Forty drones a year need a removable cover over the front of the pod, where a hydrogen cylinder and the avionics are reached for service. Measured aft from its front edge and up from the hull's rim, it meets a nose cap 67 mm wide and 20 high at 0 and ends at 722, 176 wide and 146 high, where a stiffening hoop will be bonded under the last 14 mm of its crown, from 96 above the rim upward; the hull's rim between is up to 182 wide. Six M3 inserts sit 10 mm above the rim at 216, 456 and 686 on both sides, 1.8 mm beneath the outer surface, and a cylinder 152 mm across, its axis 23 above the rim, runs aft from 241. The nose cap's lip reaches 6 mm under the cover, 1.9 mm beneath the outer surface, and a bulkhead 6 mm thick, from 184 aft, fills the section up to 1.7 mm beneath that surface; from there to the rear edge a longeron along each side stands 3 above the rim, also 1.7 mm beneath the surface. The cover sees only airflow and weather.

This is a large, light shell with double curvature and hardly any load, and forty a year do not pay for a closed mould. I form it from polycarbonate over a raised tool. The pod is widest at the hull's rim, so the shell opens all the way down and lifts off the tool.

The wall is 1.5 mm, which leaves 0.3 mm between its inside and the inserts, and 0.2 mm over the bulkhead and beside the longerons, the tightest places. The outside runs smoothly from the nose cap's section to the rear one. Its crown passes 30 to 45 mm above the cylinder, so the height comes from the neighbouring sections and not from the cylinder.

The six holes are 3.4 mm for M3 and are drilled in a jig square to the surface, so the screw heads sit flat. The lower edges stop 0.09 mm short of the joint plane. I add no ribs, since the hoop holds the crown of the free rear edge and the screws hold the sides, the last pair 36 mm ahead of that edge.

The model, in build123d:

```python
"""Canopy. x runs aft and z up; the front edge lies at x = -826 and the hull's rim at z = 244."""

import math
from bisect import bisect
from functools import cache
from build123d import *

TRIM = 0.09  # the trimmed edge of a formed sheet stops so far short of its neighbour
RIM_Z = 244  # where hull and upper shells meet
POD = [(-857, 0, 244, 244, 244), (-850, 13, 228, 251, 244), (-830, 31, 204, 262, 244), (-790, 52, 184, 283, 244),
       (-730, 71, 171, 310, 244), (-640, 84, 164, 346, 244), (-530, 89, 161, 375, 244), (-400, 91, 160, 388, 244),
       (-250, 91, 160, 389, 244), (-100, 88, 160, 390, 244), (30, 80, 161, 395, 244), (130, 70, 162, 390, 248),
       (200, 59, 171, 381, 262), (260, 50, 209, 368, 279), (322, 42, 249, 352, 291)]
NOSE_X, POD_END = POD[0][0], POD[-1][0]
EGG = (0.25, 0.12)  # how the section narrows toward its ridge
POD_WALL = 1.5
CAP_X = -826
CANOPY_END = -104
LUG_X = (-610, -370, -140)
LUG_Z = 254
LUG_LEAN = 5
Z = Vector(0, 0, 1)
CUT = Mode.SUBTRACT
SIDES = (1, -1)


def box(x0, x1, y0, y1, z0, z1):
    (x0, x1), (y0, y1), (z0, z1) = sorted((x0, x1)), sorted((y0, y1)), sorted((z0, z1))
    return Solid.make_box(x1 - x0, y1 - y0, z1 - z0, Plane((x0, y0, z0)))


def rod(at, way, d, length):
    return Solid.make_cylinder(d / 2, length, Plane(at, z_dir=way))


def through(rows, x):
    """The row at x, on curves that pass through the given rows and never overshoot them."""
    rates = [[(v - u) / (b[0] - a[0]) for u, v in zip(a, b)] for a, b in zip(rows, rows[1:])]
    slopes = [rates[0], *([2 * p * q / (p + q) if p * q > 0 else 0 for p, q in zip(a, b)] for a, b in zip(rates, rates[1:])), rates[-1]]
    k = min(max(bisect([r[0] for r in rows], x) - 1, 0), len(rows) - 2)
    h = rows[k + 1][0] - rows[k][0]
    t = (x - rows[k][0]) / h
    return [(1 + 2 * t) * (1 - t) ** 2 * a + t * (1 - t) ** 2 * h * p + t * t * (3 - 2 * t) * b + t * t * (t - 1) * h * q
            for a, b, p, q in zip(rows[k], rows[k + 1], slopes[k], slopes[k + 1])]


def loop(points):
    return Wire([Edge.make_spline(points, periodic=True, parameters=list(range(len(points) + 1)))])


@cache
def pod_row(x):
    return through([(math.sqrt(r[0] - NOSE_X), *r[1:]) for r in POD], math.sqrt(max(x - NOSE_X, 0)))[1:]


def pod_skin(x, turn):
    """A point of the pod's outside; turn is 0 on the widest line and a quarter turn on the ridge."""
    half, belly, top, widest = pod_row(x)
    s = math.sin(turn)
    return Vector(x, half * math.cos(turn) * (1 - EGG[0] * s ** 3 - EGG[1] * s * s), widest + s * ((top - belly) / 2 + ((top + belly) / 2 - widest) * s))


def pod_point(x, turn, inset):
    """The point at x that lies inset under the skin."""
    at = x
    for _ in range(8 if inset else 1):
        inward = (pod_skin(at + 0.02, turn) - pod_skin(at - 0.02, turn)).cross(pod_skin(at, turn + 0.01) - pod_skin(at, turn - 0.01)).normalized()
        point = pod_skin(at, turn) + inward * inset
        at += x - point.X
    return Vector(x, point.Y, point.Z)


def pod_half(x, z, inset=0):
    """The pod's half width at x and z."""
    low, high = -math.pi / 2, math.pi / 2
    for _ in range(16):
        point = pod_point(x, (low + high) / 2, inset)
        low, high = ((low + high) / 2, high) if point.Z < z else (low, (low + high) / 2)
    return point.Y


def pod_ring(x, inset):
    return loop([pod_point(x, math.radians(90 + 15 * k), inset) for k in range(24)])


@cache
def pod(inset=0):
    nose = [NOSE_X + inset + d for d in (0.4, 1.3, 3, 6, 10.5, 17, 26, 38, 54, 75, 100, 130, 165)]
    return Solid.make_loft([pod_ring(x, inset) for x in (*nose, *range(-650, 121, 45), 150, 180, 207, 232, 256, 279, 301, POD_END + bool(inset))])


def frame(at, z_dir, x_dir=None):
    return Plane(at, x_dir=x_dir, z_dir=z_dir).location


def lug_place(x, side):
    """On the canopy's outside at one of its screws; z points out, x along the pod."""
    along = Vector(2, side * (pod_half(x + 1, LUG_Z) - pod_half(x - 1, LUG_Z)), 0).normalized()
    out = Z.cross(along) * side * math.cos(math.radians(LUG_LEAN)) + Z * math.sin(math.radians(LUG_LEAN))
    return frame((x, side * pod_half(x, LUG_Z), LUG_Z), out, along * -side)


LUGS = [lug_place(x, side) for x in LUG_X for side in SIDES]


@cache
def pod_shell():
    return pod() - pod(POD_WALL)


with BuildPart() as canopy:
    add(pod_shell() & box(CAP_X, CANOPY_END, -100, 100, RIM_Z + TRIM, 450))
    add([place * rod((0, 0, -4), Z, 3.4, 8) for place in LUGS], mode=CUT)

result = canopy.part
```
